A handwheel turns this spindle, which drives a nut 33 mm up and down and stays in place itself. Datum: the nut's lower face at the bottom of its travel, z up.

- Nut: bronze, Tr16 x 2 left-hand, 21 mm high. It must meet a firm stop at both ends of travel.
- Lower stop: a collar, 12 mm bore, 9 mm long, below z = 0, with a 4 mm pin across its middle.
- Bearings: an angular contact pair, 15 mm bore, from z = 56.8 to 74.8, clamped by an M14 x 1.5 nut 7 mm high.
- Wheel hub: 12 mm bore, from z = 88.8 to 114.8, with a 4 mm cross pin at z = 94.8.
- Load: 5 N·m by hand, up to 4 kN of thrust either way.
- In air, greased, up to 130 °C. 800 a year.

Apart from the thread reliefs, the diameters step down from the middle towards the ends, so bearings and hub go on from above and nut and collar from below, and the whole piece is turned from one bar. 303 is chosen because it cuts cleanly and the stresses are low: 4 kN on the 12 mm neck under the lock nut is 35 MPa.

The thread runs from z = 0 to 51, followed by a 13 mm run-out up to z = 54. There a 20 mm shoulder does two jobs: it stops the nut at the top of its 33 mm, and its upper side carries the bearings.

The 15 mm journal is 17.5 mm long, half a millimetre less than the bearing pair, so the lock nut clamps the rings and not the shaft. Both ends are 11.97 mm for a sliding fit in the 12 mm bores. Their cross holes are 0.02 mm under size and grip the pins.

The model, in FreeCAD:

```python
"""Spindle."""

from math import acos, cos, degrees, hypot, radians, sin, tan

import FreeCAD as App
import Part
from FreeCAD import Vector

BEARING = (15, 32, 9)
PRESS = 0.02  # a dowel's hole is reamed so much under
FLANGE_D = 152
PORT_Z = FLANGE_D / 2
BONNET_T = 10
BONNET_Z = 294
LUG_UP = 67
PIVOT_X = -21
PIVOT_Z = 273
ARM, CRANK, CRANK_ANGLE = 75, 25, 25
LINK = 57
SCREW_D, LEAD, THREAD_ANGLE, ROOT_W = 16, 2, 30, 0.7
SCREW_ROOT = 13.5
STROKE, RUN_OUT, RUN_OUT_D, SHOULDER_D = 33, 3, 13, 20
LOCK_D = 14
LOCK_L = 8.5
LOCK_RELIEF = 2.5
NUT_H = 21
STOP_H = 9
STEM_L = 78
HEAD_T = 14
HOUSING_H = 126
COVER_T = 10
SEAT_TOP = HOUSING_H - COVER_T
SEAT_BOTTOM = SEAT_TOP - 2 * BEARING[2]
SHAFT_D = 12
CROSS_PIN_D, CROSS_PIN_Z, CROSS_PIN_ANGLE = 4, 440, 45
WHEEL_Z = 447
DISH_FLOOR = 13


def polar(r, angle):
    return r * cos(radians(angle)), r * sin(radians(angle))


SPAN = hypot(PIVOT_X, PIVOT_Z - PORT_Z - LUG_UP)
ARM_ANGLE = degrees(acos((ARM**2 + SPAN**2 - LINK**2) / (2 * ARM * SPAN)) - acos(-PIVOT_X / SPAN))
STEM_Z = round(PIVOT_Z + polar(CRANK, ARM_ANGLE + CRANK_ANGLE)[1], 1)
HOUSING_Z = BONNET_Z + BONNET_T
NUT_Z = STEM_Z + STEM_L + HEAD_T
CROSS_PIN_WAY = Vector(*polar(1, CROSS_PIN_ANGLE), 0)


def half_section(*corners):
    """The section that is revolved about z, from corners (diameter, z) or (diameter, z, chamfer)."""
    points = [Vector(d / 2, 0, z) for d, z, *_ in corners]
    outline = []
    for i, (point, corner) in enumerate(zip(points, corners)):
        if len(corner) == 3:
            for neighbour in (points[i - 1], points[(i + 1) % len(points)]):
                outline.append(point + (neighbour - point).normalize() * corner[2])
        else:
            outline.append(point)
    return Part.Face(Part.makePolygon(outline + outline[:1]))


def thread_groove(root, mouth):
    """One turn of the left-hand groove between two diameters, from z = 0 on +x."""
    wide = ROOT_W + abs(mouth - root) * tan(radians(THREAD_ANGLE / 2))
    section = half_section((root, -ROOT_W / 2), (mouth, -wide / 2), (mouth, wide / 2), (root, ROOT_W / 2))
    helix = Part.makeHelix(LEAD, LEAD, root / 2, 0, True)
    return Part.Wire(helix.Edges).makePipeShell([section.OuterWire], True, True)


SCREW_L, SPINDLE_L = NUT_H + STROKE, WHEEL_Z + DISH_FLOOR - NUT_Z
JOURNAL_Z, LOCK_Z = HOUSING_Z + SEAT_BOTTOM - NUT_Z, HOUSING_Z + SEAT_TOP - 0.5 - NUT_Z
SPINDLE_PINS = (-STOP_H / 2, CROSS_PIN_Z - NUT_Z)
SPINDLE_SECTION = half_section(
    (0, -STOP_H), (SHAFT_D - 0.03, -STOP_H, 0.5), (SHAFT_D - 0.03, 0),  # stop collar's seat
    (SCREW_D, 0, 1.4), (SCREW_D, SCREW_L - RUN_OUT), (RUN_OUT_D, SCREW_L - RUN_OUT), (RUN_OUT_D, SCREW_L),  # screw
    (SHOULDER_D, SCREW_L), (SHOULDER_D, JOURNAL_Z), (BEARING[0], JOURNAL_Z), (BEARING[0], LOCK_Z),  # collar and journal
    (SHAFT_D, LOCK_Z), (SHAFT_D, LOCK_Z + LOCK_RELIEF), (LOCK_D, LOCK_Z + LOCK_RELIEF), (LOCK_D, LOCK_Z + LOCK_L - 1),  # lock nut
    (SHAFT_D - 0.03, LOCK_Z + LOCK_L), (SHAFT_D - 0.03, SPINDLE_L, 1), (0, SPINDLE_L))

groove = thread_groove(SCREW_ROOT, SCREW_D + 1)
spindle = SPINDLE_SECTION.revolve(Vector(0, 0, 0), Vector(0, 0, 1), 360)
for z in range(-LEAD, SCREW_L - RUN_OUT, LEAD):
    spindle = spindle.cut(groove.translated(Vector(0, 0, z)))
for z in SPINDLE_PINS:
    start = Vector(0, 0, z) - CROSS_PIN_WAY * SHAFT_D
    spindle = spindle.cut(Part.makeCylinder((CROSS_PIN_D - PRESS) / 2, 2 * SHAFT_D, start, CROSS_PIN_WAY))

result = spindle
Part.show(result)
```
